This piece carries a servo motor on its machine and holds the front bearing. Depths run rearward from the flange face.

- Machine: 140 mm square, four 11 mm holes on a 165 circle, pilot 110 across and 3.5 high.
- Shaft seal: 52 outside, 7 wide, front face at depth 2.
- Bearing: 55 outside, from 14 to 27. A plate behind it clamps the outer ring with three M4 screws on a 67 circle, at 120, 240 and 347°.
- Housing: meets the shield at depth 13 with a 125 bore, 8 deep, sealed by an O-ring of 1.5 cord. Four M6 rods at (±56.5, ±38.5) pull it on, and a 3 mm dowel at (26, -63) places it.
- Winding: starts at depth 32.

The bearing brings 835 N radial and 225 N axial, and the flange passes on 43 Nm. Water jets reach the front. We need 6,000 a year.

A flange, two concentric seats and a sealed spigot in one piece, 6,000 times a year, suit a die casting in A380 with the fits turned afterwards.

A solid centre would cast badly. A recess 100 mm across and 7.5 deep leaves a 4 mm floor, stiffened by eight ribs in front and six behind. Pockets from the back thin the flange between the bolt seats.

The bearing boss is 64 across, 4.5 of wall round the ring. It ends at depth 26.75, so the ring stands 0.25 proud and the plate clamps the ring, not the boss. The three M4 holes open into the recess, so their screws must be sealed with thread locker. The one at 347° opens beside the rib at 0°, not in it.

The spigot is 124.9 across and 6.5 high. Its groove, 122.6 at the root, squeezes the O-ring from 1.5 to 1.2. The M6 holes are drilled 12 deep with a flat bottom and stop 1 mm short of the flange face, so no water enters through them. This needs a flat-bottomed drill: the 118° point of an ordinary 5 mm drill is 1.5 long and would break through the face by 0.5.

The model, in FreeCAD:

```python
"""Front shield."""

import FreeCAD as App
import Part
from FreeCAD import Vector
from math import acos, atan2, cos, degrees, hypot, radians, sin, sqrt, tan

flange, flange_t, flange_corner, flange_draft = 140, 13, 12, 1
mount_circle, mount_hole = 165, 11
pilot_d, pilot_h = 110, 3.5
lead_in = 0.5  # at every bore, spigot and seat
stock = 0.5  # on the machined faces of the castings
recess_d, recess_floor, recess_taper = 100, 7.5, 1
hub_d, hub_face, hub_blend = 60, 2, 2
ribs, rib_top, rib_w = 8, 3, 2.6
retainer_circle, retainer_angles = 67, (120, 240, 347)  # the third hole stands aside from a rib
seal_d = 52
seal_w = 7
wall, pocket_floor, core_draft = 4, 5, 2
joint_ring_d, rim_wall, bolt_seat_d, tie_boss_d = 128.6, 2.6, 18, 10.4  # what stands between the pockets in the flange's back
back_ribs, back_rib_top, back_rib_w, corner_rib, tie_core_d = 6, 17, 3, 3, 4.6
front_bearing = dict(bore=30, outside=55, width=13, land=38.2, balls=11, ball_d=7.1)  # 6006-2RS, the fixed bearing
front_bearing_at, front_lip_d, boss_d, lug_d = 14, 48, 64, 9
front_bearing_end = front_bearing_at + front_bearing["width"]
nip = 0.25  # a clamped ring, up to 0.12 narrow, stands this far proud of its seat
tie_x = 56.5
tie_y = 38.5
tie_thread_depth = 10.5
tie_drill_depth = 12
spigot_d, spigot_bore, spigot_h = 124.9, 117, 6.5
ring_groove_d, ring_groove_w, ring_groove_at = 122.6, 2, 2.2  # for O-ring 122 x 1.5
dowel_d = 3
dowel_at = (26, -63)
dowel_depth = 4
dowel_fit = 0.02
ORIGIN, UP = Vector(0, 0, 0), Vector(0, 0, 1)


def slope(angle):
    return tan(radians(angle))


def polar(r, angle):
    return (r * cos(radians(angle)), r * sin(radians(angle)))


def corners(x, y):
    return [(x, y), (-x, y), (-x, -y), (x, -y)]


def outline(points):
    """A face in the XZ plane through the points (u, v) or (u, v, corner radius)."""
    spots = [Vector(p[0], 0, p[1]) for p in points]
    bends = []
    for k, (p, spot) in enumerate(zip(points, spots)):
        if len(p) == 2:
            bends.append((spot, spot, []))
            continue
        before = (spots[k - 1] - spot).normalize()
        after = (spots[(k + 1) % len(spots)] - spot).normalize()
        angle = before.getAngle(after) / 2
        reach = p[2] / tan(angle)
        start, end = spot + before * reach, spot + after * reach
        middle = spot + (before + after).normalize() * (p[2] / sin(angle) - p[2])
        bends.append((start, end, [Part.Arc(start, middle, end).toShape()]))
    edges = []
    for k, (start, end, arc) in enumerate(bends):
        edges += [Part.LineSegment(bends[k - 1][1], start).toShape(), *arc]
    return Part.Face(Part.Wire(edges))


def turned(points):
    """The round piece with the half section (r, z)."""
    return outline(points).revolve(ORIGIN, UP, 360)


def radial_bar(points, start, end, way):
    """A bar with the section (across, z), from radius start to end in the direction way."""
    face = outline(points).rotated(ORIGIN, UP, way + 90)
    face.translate(Vector(*polar(start, way), 0))
    return face.extrude(Vector(*polar(end - start, way), 0))


def rounded_wire(stops, radius, z):
    """A counterclockwise wire round the corner centres; each stop is (centre, axis of the round wall that follows or None)."""
    spots = [Vector(*centre, z) for centre, axis in stops]
    walls = []
    for k, spot in enumerate(spots):
        following, axis = spots[(k + 1) % len(spots)], stops[k][1]
        out = (following - spot).cross(UP).normalize()
        if axis is None:
            start, end = spot + out * radius, following + out * radius
            edge = Part.LineSegment(start, end).toShape()
        else:
            axis = Vector(*axis, z)
            start = spot + (axis - spot).normalize() * radius
            end = following + (axis - following).normalize() * radius
            middle = axis - out * ((spot - axis).Length - radius)
            edge = Part.Arc(start, middle, end).toShape()
        walls.append((start, end, edge))
    edges = []
    for k, spot in enumerate(spots):
        start, end = walls[k - 1][1], walls[k][0]
        middle = spot + ((start - spot) + (end - spot)).normalize() * radius
        edges += [Part.Arc(start, middle, end).toShape(), walls[k][2]]
    return Part.Wire(edges)


def drafted(stops, radius, top, bottom, angle):
    """A block that narrows from top to bottom."""
    low_radius = radius - (top - bottom) * slope(angle)
    return Part.makeLoft([rounded_wire(stops, radius, top), rounded_wire(stops, low_radius, bottom)], True, True)


def drills(spots, radius, depth, top):
    return [Part.makeCylinder(radius, depth, Vector(x, y, top - depth)) for x, y in spots]


def spigot_points(face, way):
    """The turned spigot with its O-ring groove, from the joint face to its tip."""
    r, root = spigot_d / 2, ring_groove_d / 2
    steps = [(r, 0), (r, ring_groove_at), (root, ring_groove_at), (root, ring_groove_at + ring_groove_w), (r, ring_groove_at + ring_groove_w), (r, spigot_h - lead_in), (r - lead_in, spigot_h)]
    return [(x, face + way * z) for x, z in steps]


mount_holes = [polar(mount_circle / 2, 45 + 90 * k) for k in range(4)]
tie_holes = corners(tie_x, tie_y)
retainer_holes = [polar(retainer_circle / 2, a) for a in retainer_angles]
boss_face = front_bearing_end - nip
front_bore_points = [(seal_d / 2 + lead_in, hub_face), (seal_d / 2, hub_face + lead_in), (seal_d / 2, hub_face + seal_w), (front_lip_d / 2, hub_face + seal_w), (front_lip_d / 2, front_bearing_at),
                     (front_bearing["outside"] / 2, front_bearing_at), (front_bearing["outside"] / 2, boss_face - lead_in), (front_bearing["outside"] / 2 + lead_in, boss_face)]
pilot_points = [(pilot_d / 2 - lead_in, -pilot_h), (pilot_d / 2, lead_in - pilot_h), (pilot_d / 2, 0)]


def back_pockets():
    """The coring of the flange from behind, between joint ring, rim, bolt seats and bosses."""
    back, seat = flange_t + stock, mount_holes[0][0] - bolt_seat_d / 2
    corner = 1
    # where the centres of the corner rounds lie
    rim, side, ring = flange / 2 - rim_wall - corner, seat - corner, joint_ring_d / 2 + corner
    gap = corner_rib + corner * sqrt(2)
    along = sqrt(ring ** 2 / 2 - gap ** 2 / 4)
    centre = (0, 0)

    # the pocket on the +x side; the others are turned from there
    upper = [((rim, side), None), ((side + gap, side), None), ((along + gap / 2, along - gap / 2), centre)]
    lower = [((along + gap / 2, gap / 2 - along), None), ((side + gap, -side), None), ((rim, -side), None)]

    tie_r, tie_angle = hypot(tie_x, tie_y), degrees(atan2(tie_y, tie_x))
    spread = degrees(acos((ring ** 2 + tie_r ** 2 - (tie_boss_d / 2 + corner) ** 2) / (2 * ring * tie_r)))
    bosses = [(polar(ring, tie_angle + spread), (tie_x, tie_y)), (polar(ring, tie_angle - spread), centre),
              (polar(ring, spread - tie_angle), (tie_x, -tie_y)), (polar(ring, -tie_angle - spread), centre)]

    dowel_low, dowel_high = dowel_at[0] - dowel_d - 0.2 - corner, dowel_at[0] + dowel_d + 0.2 + corner
    before_dowel = [((rim, dowel_low), None), ((sqrt(ring ** 2 - dowel_low ** 2), dowel_low), centre)]
    after_dowel = [((sqrt(ring ** 2 - dowel_high ** 2), dowel_high), None), ((rim, dowel_high), None)]

    coring = []
    for stops, way in ((upper + bosses + lower, 0), (upper + lower, 90), (upper + bosses + lower, 180),
                       (before_dowel + lower, 270), (upper + after_dowel, 270)):
        pocket = drafted(stops, corner, back, pocket_floor, core_draft)
        pocket = pocket.makeFillet(0.6, [e for e in pocket.Edges if e.BoundBox.ZMax < pocket_floor + 0.1])
        coring.append(pocket.rotated(ORIGIN, UP, way))
    for x, y in tie_holes:
        coring.append(Part.makeCone(tie_core_d / 2 - 0.5, tie_core_d / 2, tie_thread_depth, Vector(x, y, back - tie_thread_depth)))
    return coring


def front_shield_casting():
    back, floor_back, nose, tip = flange_t + stock, recess_floor + wall, -pilot_h - stock, flange_t + spigot_h + stock
    seal_r, seat_r, lip_r = seal_d / 2 - stock, front_bearing["outside"] / 2 - stock, front_lip_d / 2 - stock
    middle = flange / 2 - flange_corner
    casting = drafted([(p, None) for p in corners(middle, middle)], flange_corner, back, -stock, flange_draft)
    casting = casting.cut(Part.makeCylinder(spigot_bore / 2 + 1, back + stock, Vector(0, 0, -stock)))
    # pilot, recess, hub, bearing boss and spigot
    body = turned([(seal_r, hub_face - stock), (hub_d / 2, hub_face - stock), (hub_d / 2 + 0.4, recess_floor, hub_blend), (recess_d / 2 - recess_taper, recess_floor, 1), (recess_d / 2, nose),
                   (pilot_d / 2 + stock, nose), (pilot_d / 2 + stock + 0.2, -stock, 0.8), (joint_ring_d / 2, -stock), (joint_ring_d / 2, back), (spigot_d / 2 + stock + 0.3, back, 0.8), (spigot_d / 2 + stock, tip),
                   (spigot_bore / 2 + 0.4, tip), (spigot_bore / 2 - 0.4, wall, 1.5), (recess_d / 2 + wall, wall, 1.5), (recess_d / 2 + wall - recess_taper, floor_back, 2),
                   (boss_d / 2 + 0.6, floor_back, 2), (boss_d / 2, boss_face + stock), (seat_r + 0.2, boss_face + stock), (seat_r - 0.3, front_bearing_at + stock, 0.8),
                   (lip_r, front_bearing_at + stock), (lip_r - 0.3, hub_face + seal_w - stock), (seal_r - 0.3, hub_face + seal_w - stock, 0.8)])
    casting = casting.fuse(body).removeSplitter()
    added = []
    foot = rib_w / 2 + (recess_floor - rib_top) * slope(5)
    rib = [(-rib_w / 2, rib_top, 0.8), (rib_w / 2, rib_top, 0.8), (foot, recess_floor + 0.1, 1), (foot + 2, recess_floor + 0.1), (foot + 2, recess_floor + 1), (-foot - 2, recess_floor + 1), (-foot - 2, recess_floor + 0.1), (-foot, recess_floor + 0.1, 1)]
    for k in range(ribs):
        added.append(radial_bar(rib, hub_d / 2 - 1, recess_d / 2 + 1, 360 / ribs * k))
    for k in range(back_ribs):
        way = 360 / back_ribs * (k + 0.5)
        for start, end, root in ((boss_d / 2 - 1, recess_d / 2 + 1, floor_back - 1), (recess_d / 2 + 1, spigot_bore / 2 + 1.5, wall - 1)):
            width = back_rib_w / 2 + (back_rib_top - root) * slope(2)
            added.append(radial_bar([(-width, root), (width, root), (back_rib_w / 2, back_rib_top, 1), (-back_rib_w / 2, back_rib_top, 1)], start, end, way))
    for x, y in retainer_holes:
        added.append(Part.makeCone(lug_d / 2 + 0.5, lug_d / 2, boss_face + stock - floor_back + 1, Vector(x, y, floor_back - 1)))
    casting = casting.fuse(added).removeSplitter()
    cores = [Part.makeCone(mount_hole / 2 - 0.3, mount_hole / 2 - 0.9, back + stock, Vector(x, y, -stock)) for x, y in mount_holes]
    return casting.cut(cores + back_pockets())


far = flange
shield = front_shield_casting()
# turned: flange face, pilot, hub, seal bore and bearing seat; then the joint face and spigot
shield = shield.cut(turned([(0, -10), (far, -10), (far, 0), *reversed(pilot_points), (hub_d / 2 + 1, -pilot_h), (hub_d / 2 + 1, hub_face), *front_bore_points, (spigot_bore / 2 - 5, boss_face),
                            (spigot_bore / 2 - 5, flange_t + spigot_h), *reversed(spigot_points(flange_t, 1)), (far, flange_t), (far, 40), (0, 40)]))
shield = shield.cut(drills(mount_holes, mount_hole / 2, flange_t, flange_t))
shield = shield.cut(drills(retainer_holes, 2, boss_face - recess_floor + 1, boss_face))
shield = shield.cut(drills(tie_holes, 3, tie_thread_depth, flange_t))
shield = shield.cut(drills(tie_holes, 2.5, tie_drill_depth, flange_t))
shield = shield.cut(drills([dowel_at], (dowel_d - dowel_fit) / 2, dowel_depth, flange_t))

result = shield.removeSplitter()
Part.show(result)
```
